At the end of a demolition arm, two of these plates stand 87 mm apart and carry the tool. Each holds two pins of 24.94 mm in bores of 25: the arm's pivot, taken as zero, and the tilt link's pin at (−150, 55), with x to the rear and z up. A locking wedge 15 thick crosses both plates through slots centred at (−70, 21), its long side turned 20° with the rear end down. Its straight back bears on the slots' front ends; its other edge tapers by 1:16 and tightens the tool's hooks. Driven fully home, it is 32.6 wide at the outer face of the plate that it enters first; in a new tool it stands 20 further out. A cheek outside is held by an M8 screw at (−68, 49). The pins must neither turn nor slide; each has a 6.2 mm dimple on its underside at the plate's mid-thickness. Tilting puts up to 18 kN on the link's pin, shared by the two plates, under breaker shock and grit. The yearly need is 300.

Each plate takes 9 kN at the link's pin. In 12 mm S355 that is 9,000 / (25 × 12) = 30 MPa of bearing pressure, which leaves room for breaker shock. A flat laser-cut plate holds every interface in one piece. The laser's cut is too rough and tapered for the pins' play of 0.06, so their bores are cut small and reamed to 25 H8.

The outline wraps each pin: radius 26 at the pivot and 29 at the link's pin, so at least 13.5 mm of steel surrounds a bore. A lobe of radius 19 carries the M8 thread for the cheek. Between the pins the lower edge is two straight runs, joined by a shallow hollow bend of radius 80.

The wedge's slot is 32.6 × 15.6. That gives 0.3 on each side of the wedge's thickness, so that it can be driven through paint and dirt. In width its back bears on the slot, and the taper leaves 20 / 16 = 1.25 at the first plate's outer face with a new tool, which wear uses up. To lock the pins, an M6 hole is drilled up through the plate's edge under each bore. A set screw there enters the pin's dimple and stops both turning and sliding, without anything standing out from the faces.

The part in build123d (millimetres):

```python
"""Mount plate, drawn flat: zero is the arm's pivot, x runs to the rear, y is the brief's z, and the thickness lies along z.
The points below are (x, z) in the whole machine's measures."""

import math
from functools import cache
from build123d import *

TOOL = (-542, 270)
TOOL_PIN = (-692, 325)
LATCH_PIN = (-610, 319)
FORK_T = 12
PIN_D = 25
WEDGE = (-612, 291)
WEDGE_LEAN = -20
WEDGE_W = 32
WEDGE_T = 15
WEDGE_PLAY = 0.3
CUT = Mode.SUBTRACT


def along(origin, angle, ahead, left=0, *radius):
    """The point so far ahead of origin at an angle, and so far to the left of that line."""
    c, s = math.cos(math.radians(angle)), math.sin(math.radians(angle))
    return (origin[0] + ahead * c - left * s, origin[1] + ahead * s + left * c, *radius)


def heading(a, b):
    return math.degrees(math.atan2(b[1] - a[1], b[0] - a[0]))


def lug(centre, radius):
    return (*centre, 0, radius)


def contour(*corners):
    """A face inside corners, anticlockwise: (x, y) is sharp, (x, y, r) rounded, and lug() wraps round a pin."""
    corners = [(*c, 0, 0)[:4] for c in corners]
    lines = []
    for a, b in zip(corners, corners[1:] + corners[:1]):
        out = heading(a, b) - math.degrees(math.acos((a[3] - b[3]) / math.dist(a[:2], b[:2])))
        lines.append((along(a, out, a[3]), along(b, out, b[3]), out + 90))
    bends = []
    for corner, (_, arrive, way_in), (leave, _, way_out) in zip(corners, lines[-1:] + lines, lines):
        turn = (way_out - way_in + 180) % 360 - 180
        if corner[3]:
            bends.append((arrive, along(corner, way_in - 90 + turn % 360 / 2, corner[3]), leave))
        elif corner[2]:
            back, r = corner[2] * abs(math.tan(math.radians(turn / 2))), math.copysign(corner[2], turn)
            crown = along(along(corner, way_in, -back, r), way_in + turn / 2, 0, -r)
            bends.append((along(corner, way_in, -back), crown, along(corner, way_out, back)))
        else:
            bends.append((corner[:2],))
    edges = [Edge.make_three_point_arc(*bend) for bend in bends if len(bend) == 3]
    edges += [Edge.make_line(a[-1], b[0]) for a, b in zip(bends, bends[1:] + bends[:1])]
    face = Face(Wire(edges))
    return face if face.normal_at().Z > 0 else -face


def both_sides(*corners):
    """The corners of the right half, then their mirror images."""
    return [*corners, *[(-c[0], *c[1:]) for c in reversed(corners)]]


def datum(point):
    """A sketch plane in the machine's own measures, for a piece whose origin is that point."""
    return Plane((-point[0], -point[1], 0))


def holes(d, *centres):
    return [Pos(*c) * Face(Wire.make_circle(d / 2)) for c in centres]


def drilling(at, way, d, depth, tap=0, tap_depth=0):
    """What a 118 degree drill takes out, and the thread tapped in its mouth."""
    mouth = [(0, 0), (tap / 2, 0), (tap / 2, tap_depth), (d / 2, tap_depth)] if tap else [(0, 0), (d / 2, 0)]
    section = Plane.XZ * contour(*mouth, (d / 2, depth), (0, depth + 0.3 * d))
    return Plane(at, z_dir=way) * Solid.revolve(section, 360, Axis.Z)


def on_wedge(ahead, left, *radius):
    return along(WEDGE, WEDGE_LEAN, ahead, left, *radius)


MOUNT_DRILLINGS = [((x - TOOL[0], z - TOOL[1] - 32, FORK_T / 2), (0, 1, 0), 5, 26, 6, 23) for x, z in (TOOL, TOOL_PIN)]
WEDGE_SLOT = WEDGE_W / 2 + WEDGE_PLAY, WEDGE_T / 2 + WEDGE_PLAY


@cache
def make_mount_plate(drilled=True):
    w, t = WEDGE_SLOT
    with BuildPart() as plate:
        with BuildSketch(datum(TOOL)):
            add(contour(lug(TOOL, 26), (-588, 306, 10), lug(LATCH_PIN, 19), (-636, 331, 15), lug(TOOL_PIN, 29), (-622, 276, 80)))
            add([*holes(PIN_D, TOOL, TOOL_PIN), *holes(8, LATCH_PIN), contour(*[on_wedge(*c) for c in both_sides((w, -t), (w, t))])], mode=CUT)
        extrude(amount=FORK_T)
        add([drilling(*hole) for hole in MOUNT_DRILLINGS if drilled], mode=CUT)
    return plate.part


result = make_mount_plate()
```
